A drone's payload plate hangs below its body on four M5 screws. Something has to hold the gap at each screw.
- The gap is 5 mm, from the payload plate's top face to the body's underside.
- The screw runs through the middle, up into a 10 mm post above the body's 1.2 mm sheet. It is tightened to about 3 kN.
- The plate's ear is 20 mm wide there, and the piece shouldn't stand out past it.
- All four must be equally long, or the plate is bent when it is tightened.
- Outdoor use. 400 a year.

This is a plain collar in compression. I turn it from 6061-T6 bar, and face it to its 5 mm length in a second chucking, so that both ends are square and a set matches.

The bore is 5.5 mm, which clears the screw. The outside is 12 mm: wider than the 10 mm post, so the thin sheet is gripped over the post's whole end, and well inside the 20 mm ear. With 0.3 mm chamfers the end face runs from 6.1 to 11.4 mm, or 73 mm². The screw's 3 kN presses on it with 41 MPa at the payload plate. At the body the post's end, 9 mm wide inside its 0.5 mm chamfer, backs only the ring from 6.1 to 9 mm, or 34 mm². That makes 87 MPa, about a third of 6061-T6's yield, which neither the collar nor the sheet minds. The chamfers keep burrs from lifting it off its seat. It is anodised against damp.

CAD program (CadQuery, mm):

```python
"""Payload spacer."""

import cadquery as cq

CHAMFER, COLLAR_CHAMFER = 0.5, 0.3
CLEAR = {3: 3.4, 4: 4.5, 5: 5.5, 6: 6.6}
PAYLOAD_GAP = 5
SPACER_D = 12


def rod(d, z0, z1, c=CHAMFER):
    """A chamfered outside diameter."""
    return [(d / 2 - c, z0), (d / 2, z0 + c), (d / 2, z1 - c), (d / 2 - c, z1)]


def bore(d, z0, z1, c=CHAMFER):
    """A bore with a lead-in at both mouths."""
    return [(d / 2 + c, z0), (d / 2, z0 + c), (d / 2, z1 - c), (d / 2 + c, z1)]


outside = rod(SPACER_D, 0, PAYLOAD_GAP, COLLAR_CHAMFER)
inside = bore(CLEAR[5], 0, PAYLOAD_GAP, COLLAR_CHAMFER)

spacer = (
    cq.Workplane("XZ")
    .polyline([*outside, *inside[::-1]])
    .close()
    .revolve(360, (0, 0), (0, 1))
)

result = spacer
```
